At the bottom of a dispensing head, one part must steady the ball screw's free end, stop a falling slide and close the head underneath.

Datum: screw axis, at the back plate's lower end; sizes in mm, "ahead" toward the operator.
- Back plate end: 146 wide, 18 to 30 behind the axis. On its middle line, 6 mm dowels at ±16 and M5 threads at ±32.
- Tail bearing 16 x 5: upper face 12 below the datum, free to move 1 endways. A circlip under it needs a 15 mm hole.
- The nut, 40 x 30 with its screws, dips to just short of 12 below in a crash.
- Two bumpers 12 x 17 with M4 studs stand at ±14, 22.5 ahead, their bases 12 below. Together they pass on about 3.6 J.
- Cover: inside 146 wide, front 47.5 ahead. M3 screws 6 below the datum: at ±45 in front, and on each side 8 behind and 19 ahead.
- Work passes 32 below the datum.
- 60 a year.

Height is short: work passes 32 mm below, yet the nut dips 12 mm and the bearing sits under that. So I let the nut sink into the part. A plate 12 mm thick has a well of 54 x 46 mm right through it, and a boss of 90 x 62 mm, another 12 mm thick, forms the well's floor. The lowest face is 24 mm down, which leaves 8 mm for the work.

The bearing's seat goes 6 mm into that floor. The bearing is 5 wide, so it floats by 1 mm and the screw can grow with heat. A 15 mm hole carries on through the boss for the circlip.

The bumpers stand on the same floor with their M4 threads in the boss, so a crash goes through the floor's 12 mm into the rim round the well, where plate and boss together are 24 mm thick. Sliding dowel holes of 6.03 mm bring the seat onto the screw's line before the M5 screws are tightened. The plate fills the cover's inside and holds its six lower screws. It is milled from 6061-T6, with the side holes drilled in a jig, and anodised.

CAD program (FreeCAD, mm):

```python
"""Z foot. The back plate stands on z = 0; X lies across the head, Y toward its front."""

import math
import FreeCAD as App
import Part
from FreeCAD import Vector

PITCH = {3: 0.5, 4: 0.7, 5: 0.8, 6: 1, 8: 1.25, 12: 1.75, 16: 2, 20: 2.5}
TAP_DRILL = {3: 2.5, 4: 3.3, 5: 4.2, 6: 5, 8: 6.8, 16: 14, 20: 17.5}
CLEAR = {3: 3.4, 4: 4.5, 5: 5.5, 6: 6.6, 8: 9, 12: 13.5}
LEAD_IN = 0.4
DOWEL_SLIP = 6.03

Z_ORIGIN = Vector(-430, 434, 1007)
Z_RISE = 18  # of the screw over the bed
Z_TAIL = (8, 16, 5)  # bore, outside, width
Z_TAIL_BUMPER = (12, 4, 17)  # diameter, stud, length
Z_BUMPERS = ((-14, 22.5), (14, 22.5))  # across and up, for each
Z_BACK = (200, 146, 12)
Z_FOOT, Z_FOOT_BOSS, Z_FOOT_WELL, Z_FOOT_FIX, Z_FOOT_DOWEL = (77.5, 146, 12), (90, 62, 12), (54, 46), 32, 16
Z_FLOAT = 1  # the tail bearing floats so far over the floor of its seat
HEAD_FRONT = 385
HEAD_SIDE_FIX, HEAD_FRONT_FIX = ((73, 188), (73, 22), (57, 6), (30, 6)), (45, 6)
DOWN = Vector(0, 0, -1)
FRONT = Vector(0, -1, 0)
BOTH = (-1, 1)


def drill(d, points, way, depth):
    return [Part.makeCylinder(d / 2, depth, Vector(*p), way) for p in points]


def tap(d, points, way, depth):
    """A blind thread, and the tap drill's run beyond it."""
    return drill(d, points, way, depth) + drill(TAP_DRILL[d], points, way, depth + math.ceil(3 * PITCH[d]))


def seat(d, point, way, depth):
    """A bored seat with its lead-in."""
    return drill(d, [point], way, depth) + [Part.makeCone(d / 2 + LEAD_IN, d / 2, LEAD_IN, Vector(*point), way)]


def oblong(w, h, r, middle, low, high):
    """A block with rounded upright edges, between two heights."""
    box = Part.makeBox(w, h, high - low, Vector(middle[0] - w / 2, middle[1] - h / 2, low))
    upright = [e for e in box.Edges if abs(e.tangentAt(e.FirstParameter).z) > 0.5]
    return box.makeFillet(r, upright)


def on_face(points, z=0):
    return [(x, y, z) for x, y in points]


Z_BED = -Z_RISE
Z_REAR = Z_BED - Z_BACK[2]
COVER_SCREWS = [Z_ORIGIN.y - HEAD_FRONT - y for y, _ in HEAD_SIDE_FIX]
FOOT_DOWELS = [(side * Z_FOOT_DOWEL, Z_REAR + Z_BACK[2] / 2) for side in BOTH]

deep, width, thick = Z_FOOT
floor = -thick

foot = Part.makeBox(width, deep, thick, Vector(-width / 2, Z_REAR, floor))
boss = oblong(*Z_FOOT_BOSS[:2], 4, (0, 12.5), floor - Z_FOOT_BOSS[2], floor)
foot = foot.fuse(boss).removeSplitter()

cuts = [oblong(*Z_FOOT_WELL, 7, (0, 7.5), floor, 0)]  # the nut sinks into it
cuts += seat(Z_TAIL[1], (0, 0, floor), DOWN, Z_TAIL[2] + Z_FLOAT)
cuts += drill(Z_TAIL[1] - 1, [(0, 0, floor)], DOWN, Z_FOOT_BOSS[2])  # clears the circlip's lugs
cuts += drill(Z_TAIL_BUMPER[1], on_face(Z_BUMPERS, floor), DOWN, Z_FOOT_BOSS[2])
cuts += drill(DOWEL_SLIP, on_face(FOOT_DOWELS), DOWN, thick)
cuts += drill(CLEAR[5], [(side * Z_FOOT_FIX, Z_REAR + Z_BACK[2] / 2, 0) for side in BOTH], DOWN, thick)
for side in BOTH:
    cuts += tap(3, [(side * width / 2, w, floor / 2) for w in COVER_SCREWS[2:]], Vector(-side, 0, 0), 7)
cuts += tap(3, [(side * HEAD_FRONT_FIX[0], Z_REAR + deep, floor / 2) for side in BOTH], FRONT, 7)

for tool in cuts:
    foot = foot.cut(tool)

result = foot.removeSplitter()
Part.show(result)
```
